Inside a foam gun's inlet a sprung ball acts as a check valve. The part wanted here supports the spring and stops the ball, while letting foam through.

It stands loose in a round chamber of 7 mm bore. From the chamber's floor:
- a 5 mm outlet lies in the middle of the floor;
- the spring, 5.2 mm outside and 4.4 mm inside, must rest at 4.0 mm;
- the 6 mm ball comes down onto the part with its lowest point at 7.26 mm.

The ball must never close the way out. The gun's nozzle has an opening of 2.5 mm², and this part should pass at least twice that. At worst, 10 bar presses the ball down with 28 N. Polyurethane foam, propellant and acetone cleaner all reach it. 50,000 are needed each year.

Two heights are wanted from one small part: a ring for the spring at 4.0 mm, and a stop for the ball at 7.26 mm inside the spring. I mould both together in acetal, which bears the cleaner and costs little per piece at 50,000 a year.

The ring is 6.8 mm across at its foot, so it drops into the 7 mm chamber and stays central. Three ribs, 1 mm thick, cross its bore and meet in the middle. Within a radius of 1.9 mm they rise to the ball's stop, 0.3 mm clear of the spring's inside.

The ball lands on the ribs, not on a closed rim, so foam always passes between them. About 7 mm² stays open through the ring, nearly three times the nozzle's opening.

Ring and ribs taper upward from the flat foot and the bore widens the same way, so the part leaves its mould without undercuts.

The model, in OpenSCAD:

```openscad
// Retainer.

$fn = 96;

HOUSING_TAP_END = 42.5;
INLET_D = 4;
SEAT_T = 2;
VALVE_FLOOR = 26.5;
SEAT_LEDGE = HOUSING_TAP_END - SEAT_T;
BALL_D = 6;
BALL_LIFT = 1.5;
RETAINER_D = 6.8;
RETAINER_T = 4;
RETAINER_BORE = 4.2;
RETAINER_RIB = 1;
RIB_TAPER = 1;
eps = 0.01;

// How far from a ball's centre a ring of this diameter touches it.
function on_ball(ball_d, diameter) = sqrt(pow(ball_d, 2) - pow(diameter, 2)) / 2;

BALL_HEIGHT = SEAT_LEDGE - on_ball(BALL_D, INLET_D);
stop = BALL_HEIGHT - BALL_D / 2 - BALL_LIFT - VALVE_FLOOR;

// A round piece about z, from the (diameter, z) corners of half its section.
module half_section(points) {
    rotate_extrude()
        polygon([for (p = points) [p[0] / 2, p[1]]]);
}

// Tapered triangular block whose sides are the ends of the three ribs.
module rib_ends(reach, height) {
    rotate(180)
        cylinder(h = height, r1 = 2 * reach,
                 r2 = 2 * (reach - height * tan(RIB_TAPER)), $fn = 3);
}

// The space between two neighbouring ribs, which widens towards the top.
module rib_gap(reach, width, height) {
    side = width / 2;
    far = 4 * reach;
    h = height + 2 * eps;
    translate([side / tan(60), side, -eps])
        hull()
            for (p = [[0, 0], [far, 0], [far * cos(120), far * sin(120)]])
                translate(p)
                    cylinder(h = h, r1 = 0, r2 = h * tan(RIB_TAPER));
}

union() {
    half_section([
        [RETAINER_BORE - 0.2, 0],
        [RETAINER_D, 0],
        [RETAINER_D - 0.2, RETAINER_T],
        [RETAINER_BORE, RETAINER_T],
    ]);

    // Three ribs, which rise inside the spring and stop the ball
    difference() {
        union() {
            rib_ends(RETAINER_BORE / 2 + 0.4, RETAINER_T);
            rib_ends(RETAINER_BORE / 2 - 0.2, stop);
        }
        for (angle = [0, 120, 240])
            rotate(angle)
                rib_gap(RETAINER_BORE / 2 + 0.4, RETAINER_RIB, stop);
    }
}
```
